- Drives the gear that swings a prosthetic thumb, and must hold the thumb still with the motor off.
- Datum: the worm's axis, z = 0 where it meets the wheel.
- Wheel: 40 teeth, module 0.6, 16 mm between the axes, teeth leaning for a right-hand thread.
- Motor: 625 rpm; its face is at z -9.2. The shaft is 3 mm in diameter and 9 mm long, with a flat 1 mm from its centre. The motor is pushed on after the worm is in place. Its socket keeps it from turning, but lets it slide at least 0.5 mm either way along the axis.
- Bearings: two 4 mm plain bushes, together from z 6.5 to 12.5, with flanges at both ends.
- A knock on the thumb pushes the worm along its axis with up to 125 N, either way.
- The thumb should swing 72° in under 1 s.
- 200 a year, greased.

Holding without current decides the thread. The centre distance leaves a pitch diameter of 2 × 16 - 24 = 8 mm. With one start the lead angle is 4.3°, which locks at a friction of 0.075. Two starts would need 0.15, too much to count on with grease. One start still swings 72° in 0.77 s.

I turn it from 303 stainless, which cuts cleanly and resists rust. Bore, thread and journal are made in one chucking, so the thread runs true to its bearing. The thread is about 8 mm long, and its root leaves 1.75 mm of wall round the 3 mm bore. An M2 set screw on the shaft's flat carries the torque.

Thrust must not reach the motor. One way it goes through a shoulder at z 6.5, the other way through a clip behind the bushes. At the clip's groove the journal is 3.2 mm thick, so 125 N / 8.0 mm² gives 16 MPa. Between shoulder and clip the bushes have 0.15 mm of play, of which 0.05 mm is the clip's own in its groove. Over that play the motor slides along with the worm.

The part in build123d (millimetres):

```python
"""Worm. One start, right-handed."""

import math
from build123d import *

BUSH_BORE = 4
BUSH_LONG = 3
JOURNAL_PLAY = 0.04
END_PLAY = 0.1
MODULE = 0.6
WORM_D = 8
BACKLASH = 0.04
WORM_LEAD = math.pi * MODULE
WORM_HALF, WORM_HUB_D, WORM_START, WORM_SHOULDER, WORM_BORE_DEEP, SET_SCREW_X = 4, 6.4, -8.3, 6.5, 9, -6.2
WORM_CLIP, WORM_END = (3.2, 7, 0.6), 1.2  # DIN 6799: groove, outside, thickness
WORM_GROOVE_X = WORM_SHOULDER + 2 * BUSH_LONG + END_PLAY
SHAFT_D = 3


def lathed(points):
    """The solid of revolution about z through points (r, z)."""
    return Solid.revolve(Face(Wire.make_polygon([(r, 0, z) for r, z in points])), 360, Axis.Z)


def facing(x, z, y=0, way=1):
    """A place whose z axis points along +Y, or with way -1 along -Y."""
    return Location(Plane((x, y, z), x_dir=(1, 0, 0), z_dir=(0, way, 0)))


def worm_profile():
    """The worm blank's outline (r, z) from its journal's end to its hub; z = 0 lies amid the thread."""
    journal, hub, tip, (groove, _, clip) = (BUSH_BORE - JOURNAL_PLAY) / 2, WORM_HUB_D / 2, WORM_D / 2 + MODULE, WORM_CLIP
    beyond = WORM_GROOVE_X + clip + 0.05
    return [(journal - 0.3, beyond + WORM_END), (journal, beyond + WORM_END - 0.3), (journal, beyond), (groove / 2, beyond), (groove / 2, WORM_GROOVE_X), (journal, WORM_GROOVE_X), (journal, WORM_SHOULDER),
            (hub, WORM_SHOULDER), (hub, WORM_HALF + 1), (tip, WORM_HALF - 0.4), (tip, -WORM_HALF), (hub, -WORM_HALF), (hub, WORM_START)]


def worm_gap(r):
    """The width of the thread's groove at that radius."""
    return WORM_LEAD / 2 + BACKLASH + (2 * r - WORM_D) * math.tan(math.radians(20))


outline, root, over = worm_profile(), WORM_D / 2 - 1.25 * MODULE, WORM_D / 2 + MODULE + 0.1
gap = Face(Wire.make_polygon([(r, 0, side * worm_gap(r) / 2) for r, side in ((root, -1), (over, -1), (over, 1), (root, 1))]))
turn = Solid.sweep(gap, Wire([Edge.make_helix(WORM_LEAD, WORM_LEAD, WORM_D / 2)]), is_frenet=True)
with BuildPart() as worm:
    with BuildSketch(Plane.XZ):
        Polygon((0, outline[0][1]), *outline, (0, WORM_START), align=None)
    revolve(axis=Axis.Z)
    for k in range(-3, 4):
        add(Pos(0, 0, (k - 0.5) * WORM_LEAD) * turn, mode=Mode.SUBTRACT)
    add(Pos(0, 0, WORM_START) * lathed([(0, 0), (SHAFT_D / 2 + 0.3, 0), (SHAFT_D / 2, 0.3), (SHAFT_D / 2, WORM_BORE_DEEP), (0, WORM_BORE_DEEP + 0.3 * SHAFT_D)]), mode=Mode.SUBTRACT)
    with Locations(facing(0, SET_SCREW_X, WORM_HUB_D / 2)):
        Hole(1, WORM_HUB_D / 2)  # M2

result = worm.part
```
